The upper arm of a small robot is a pair of 3 mm aluminium plates. Three of these parts hold the plates together and in line with each other.

- The plates' inner faces are 49.0 mm apart.
- At each place a plate has a 4.6 mm seat, 1.6 mm deep, with a 0.15 mm lead-in and a 3.4 mm hole behind it for an M3 × 8 screw.
- Each screw is tightened to 0.8 N m.
- On one of the three, two rubber buffers with 7.05 mm bore are bonded. The forearm presses on them with about 60 N together when it folds too far. The rod that drives the forearm presses on one of them alone with about 105 N when the arm stretches too far.
- The parts can be seen and touched.
- 3,000 a year.

Screws in clearance holes would let the two plates shift against each other. Each end therefore gets a spigot of 4.57 mm, 1.4 mm long, which fits the seat and stops short of its bottom. The 49 mm between the shoulders alone sets the plates' distance.

A screw at 0.8 N m pulls with about 0.8 / (0.2 × 0.003) = 1.3 kN. On a 7 mm bar the shoulder keeps 20 mm² outside the seat's lead-in, so the aluminium sees 68 MPa. The same 7 mm fits the buffers.

The M3 threads start in the spigots, where only 0.8 mm of wall remains, and go 8.4 mm deep. I choose stainless 303 for that thin wall. It is turned from bar and stays clean in sight without a coating.

The model, in FreeCAD:

```python
"""Arm spacer."""

import FreeCAD as App
import Part
from FreeCAD import Vector

PITCH = {2: 0.4, 3: 0.5, 4: 0.7, 5: 0.8}
TAP_DEPTH = {3: 7, 4: 10}  # of blind threads
LEAD = 0.3  # lead-in chamfer
PILOT_L = 2.2
PILOT_PLAY = 0.03
ARM_IN = 24.5
ARM_SPACER_D = 7
SPACER_PILOT = 4.6
SPACER_PILOT_L = 1.4
DOWN = Vector(0, 0, -1)


def at(points, z, facing=1):
    """Places for holes that enter a face at z, which looks up (1) or down (-1)."""
    turned = App.Rotation(Vector(1, 0, 0), 0 if facing > 0 else 180)
    return [App.Placement(Vector(*p, z), turned) for p in points]


def blind(d, depth):
    """A drilled hole with its 118 degree point."""
    hole = Part.makeCylinder(d / 2, depth, Vector(0, 0, 0), DOWN)
    return hole.fuse(Part.makeCone(d / 2, 0, 0.3 * d, Vector(0, 0, -depth), DOWN))


def tapped(d, depth):
    """A blind thread, drilled three pitches deeper."""
    thread_hole = Part.makeCylinder(d / 2, depth, Vector(0, 0, 0), DOWN)
    return thread_hole.fuse(blind(d - PITCH[d], depth + 3 * PITCH[d])).removeSplitter()


def turn(*profile):
    """Revolves the (diameter, z) profile about z."""
    points = [Vector(d / 2, 0, z) for d, z in profile]
    face = Part.Face(Part.makePolygon(points + points[:1]))
    return face.revolve(Vector(0, 0, 0), Vector(0, 0, 1), 360)


def bar_end(d, pilot=0, z=0, way=-1, reach=PILOT_L):
    """A bar's end at z, from its tip inward: a chamfer, or a spigot for a seat of that diameter."""
    fit = pilot - PILOT_PLAY
    steps = [(fit - 2 * LEAD, reach), (fit, reach - LEAD), (fit, 0), (d, 0)] if pilot else [(d - 2 * LEAD, 0), (d, -LEAD)]
    return [(across, z + way * out) for across, out in steps]


def bar_ends(d, length, low=0, high=0, reach=PILOT_L):
    """Both ends of a bar that is that long between its shoulders; low and high are the seats of its spigots."""
    return bar_end(d, low, reach=reach), bar_end(d, high, length, 1, reach)


def thread_depth(thread, end):
    """A bar's thread goes its full depth past a spigot."""
    return round(TAP_DEPTH[thread] + abs(end[2][1] - end[0][1]), 1) if len(end) > 2 else TAP_DEPTH[thread]


ARM_SPACER_ENDS = bar_ends(ARM_SPACER_D, 2 * ARM_IN, SPACER_PILOT, SPACER_PILOT, SPACER_PILOT_L)
ends = ARM_SPACER_ENDS
thread = 3
tapped_ends = 2

low, high = ends
bar = turn((0, low[0][1]), *low, *high[::-1], (0, high[0][1]))
for end, facing in ((low, -1), (high, 1))[:tapped_ends]:
    for place in at([(0, 0)], end[0][1], facing):
        bar = bar.cut(tapped(thread, thread_depth(thread, end)).transformed(place.toMatrix()))

result = bar.removeSplitter()
Part.show(result)
```
